The head is the nodding link of a robot's wrist. Datum: where bend axis (y, left) and twist axis (x, toward the tool) cross; mm.

- Right, y −74: bend reducer's output, 124 across, ten M10 on an 88 circle, an 8 mm pin at radius 48. Peak 1,500 N m.
- Left: ball bearing 80 × 110 × 16 at y 56 to 72, then a lip seal 110 across and 10 wide.
- Front, x 160: twist reducer, spigot 132, 20 long, twelve M6 on 146. Peak 1,030 N m.
- Inside: a pair of mitre gears, 64 across, meeting at the datum; their output shaft's bearing, 47 × 12, at x 66 to 78.
- Rear: access cap, 35 thick, spigot 114, four M6 on 130.
- Room: a fork 184 wide inside, its back wall 210 behind the bend axis. Swing ±125°.
- Load: 120 kg, centred 430 ahead and 150 aside.
- Filled with grease, up to 70 °C. 1,500 a year.

Every kilogram here hangs at the end of the arm, so I cast it in A356. A sand core forms the gear room, and the openings at front, rear and left let the core be held and cleared.

The body is a barrel about 155 mm across along the twist axis, widening to 174 mm at the front for the reducer's screws. A cross-boss along the bend axis joins it, 168 mm wide, which leaves 8 mm to the fork on each side. Ribs above and below stiffen the barrel.

Steel rings would loosen in warm aluminium. The bearing seats are therefore bored small: 109.93 mm for the 110 ring and 46.97 mm for the 47.

The bend reducer's M10 threads use the full 28 mm of the right wall, since they carry the load in soft metal. The tail ends 150 mm behind the bend axis. With its cap it still swings past the back wall, and the opening, over 100 mm wide, lets the mitre gear and its end screw be reached.

The part in CadQuery (millimetres):

```python
"""Head."""

import math
import cadquery as cq

DRAFT, STOCK, LEAD = 1, 3, 0.8  # pattern draft, machining stock, lead-in chamfer
PITCHES = {6: 1, 10: 1.5}
REAM_STOCK = 0.3


def facing(x_dir, z_dir):
    return lambda x=0, y=0, z=0: cq.Plane((x, y, z), x_dir, z_dir)


up = facing((1, 0, 0), (0, 0, 1))
right, left = facing((1, 0, 0), (0, -1, 0)), facing((1, 0, 0), (0, 1, 0))
front, rear = facing((0, 1, 0), (1, 0, 0)), facing((0, -1, 0), (-1, 0, 0))
AXIS = [(0, 0)]


def polar(r, degrees):
    return r * math.cos(math.radians(degrees)), r * math.sin(math.radians(degrees))


def ring(d, count, first=0.5):
    return [polar(d / 2, 360 * (k + first) / count) for k in range(count)]


def both_ways(upper):
    return upper + [(u, -v, r) for u, v, r in upper[::-1]]


def outline(points):
    """A closed outline in the x-z plane from corners (u, v), each with its rounding if it has one."""
    points = [(*p, 0)[:3] for p in points]
    path = cq.Workplane("XZ")
    for i, (u, v, r) in enumerate(points):
        before, after = points[i - 1], points[(i + 1) % len(points)]
        at = cq.Vector(u, v)
        a = (cq.Vector(*before[:2]) - at).normalized()
        b = (cq.Vector(*after[:2]) - at).normalized()
        half, inward = a.getAngle(b) / 2, (a + b).normalized()
        start, end = at + a * (r / math.tan(half)), at + b * (r / math.tan(half))
        path = path.lineTo(start.x, start.y) if i else path.moveTo(start.x, start.y)
        if r:
            middle = at + inward * (r / math.sin(half) - r)
            path = path.threePointArc((middle.x, middle.y), (end.x, end.y))
    return path.close()


def slab(points, y0, y1, edge):
    """An outline in x and z drawn out to both sides of y = 0, with draft and rounded edges."""

    def half(reach):
        return outline(points).extrude(reach, taper=DRAFT).faces("<Y").edges().fillet(edge)

    return half(-y0).union(half(y1).mirror("XZ"))


def spun(place, section, points=AXIS):
    """A section (radius, height) turned about the normal of a place, at each of its points."""
    solid = outline(section).revolve(360, (0, 0), (0, 1)).val()
    return cq.Workplane(place).pushPoints(points).eachpoint(lambda loc: solid.moved(loc), True)


def seat(place, d, height, mouth=0):
    r = d / 2
    wall = [(r, 0), (r, height)]
    if mouth:
        wall = [(r, 0), (r, mouth - LEAD), (r + LEAD, mouth), (r + LEAD, height)]
    return spun(place, [(0, 0), *wall, (0, height)])


def stepped_hole(place, points, r, depth, core, deep):
    section = [(0, 0.5), (r, 0.5), (r, -depth), (core, -depth), (core, -deep), (0, -deep - 0.6 * core)]
    return spun(place, section, points)


def tapped_holes(place, points, d, depth, fine=0):
    pitch = fine or PITCHES[d]
    return stepped_hole(place, points, d / 2, depth, d / 2 - pitch / 2, depth + 3 * pitch)


def port(place, depth, points=AXIS):
    """For a taper plug DIN 906 M10 x 1."""
    return tapped_holes(place, points, 10, depth, fine=1)


def pin_holes(place, points):
    return stepped_hole(place, points, 4, 13, 4 - REAM_STOCK / 2, 13 + 0.6)


def alloy_seat(d):
    """A bearing's seat in aluminium: it is still tight at 70 C."""
    return d - round(0.00065 * d, 2)


J5_FLANGE, J5_TOP, J5_OUT_D = 16, 62, 124
J5_OUT_BOLTS, J5_PINS = ring(88, 10), [(48, 0)]
J6_SPIGOT, J6_BOLTS = 132, ring(146, 12)
WRIST_OUT = 120
HEAD_FRONT, HEAD_TAIL, HEAD_SIDE = 160, -150, 80
HEAD_SEAT = WRIST_OUT + J5_FLANGE - J5_TOP
HEAD = [(0, HEAD_TAIL - STOCK), (74, HEAD_TAIL - STOCK), (76, -95, 30), (78, 100, 20), (87, 122, 6),
        (87, HEAD_FRONT + STOCK), (0, HEAD_FRONT + STOCK)]
HEAD_RIBS = [(both_ways([(80, 60, 6), (58, 95, 20), (-122, 95, 8), (-128, 60, 4)]), 11),
             (both_ways([(-30, 80, 6), (-72, 104, 10), (-124, 104, 6), (-130, 60, 4)]), 22)]
HEAD_BEARING_D, INPUT_BEARING_D, TAIL_BOLTS = 110, 47, ring(130, 4)
HEAD_BEARING_Y = 56
HEAD_INLET = port(up(95, 0, 78.2), 19)  # the twist reducer's grease goes in here, and out on its tool side
HEAD_SEATS = [seat(front(HEAD_FRONT), 180, STOCK + 1),
              seat(front(HEAD_FRONT - 22), J6_SPIGOT, 23, mouth=22),
              seat(front(66), alloy_seat(INPUT_BEARING_D), 15, mouth=14),
              seat(rear(HEAD_TAIL), 154, STOCK + 1),
              seat(rear(HEAD_TAIL + 6), 114, 7, mouth=6),
              seat(right(y=-HEAD_SEAT), J5_OUT_D, 11, mouth=10),
              seat(left(y=HEAD_BEARING_Y), alloy_seat(HEAD_BEARING_D), 29, mouth=28)]
HEAD_HOLES = [tapped_holes(front(HEAD_FRONT), J6_BOLTS, 6, 16),
              tapped_holes(rear(HEAD_TAIL), TAIL_BOLTS, 6, 15),
              tapped_holes(right(y=-HEAD_SEAT), J5_OUT_BOLTS, 10, 31),
              pin_holes(right(y=-HEAD_SEAT), J5_PINS),
              HEAD_INLET]

skin = spun(front(), HEAD).union(
    slab(both_ways([(112, 50, 20), (45, 90, 60), (-45, 90, 60), (-125, 40, 20)]), -HEAD_SIDE - 4, HEAD_SIDE + 4, 10)
)
for shape, half_width in HEAD_RIBS:
    skin = skin.union(slab(shape, -half_width, half_width, 3))

room = (
    spun(front(), [(0, HEAD_TAIL - 55), (54, HEAD_TAIL - 50), (54, HEAD_TAIL + 22), (64, HEAD_TAIL + 34, 8),
                   (64, -75, 8), (48, -58, 8), (48, 60, 5), (20, 60), (20, 80),
                   (62, 80, 8), (63, HEAD_FRONT + 50), (0, HEAD_FRONT + 56)])
    .union(slab(both_ways([(56, 72, 30), (-70, 72, 40)]), -46, HEAD_BEARING_Y - 6, 10))
    .union(cq.Workplane("ZX").circle(51).extrude(120, taper=DRAFT))
)

piece = skin.cut(room)
for cutter in HEAD_SEATS + HEAD_HOLES:
    piece = piece.cut(cutter)

result = piece
```
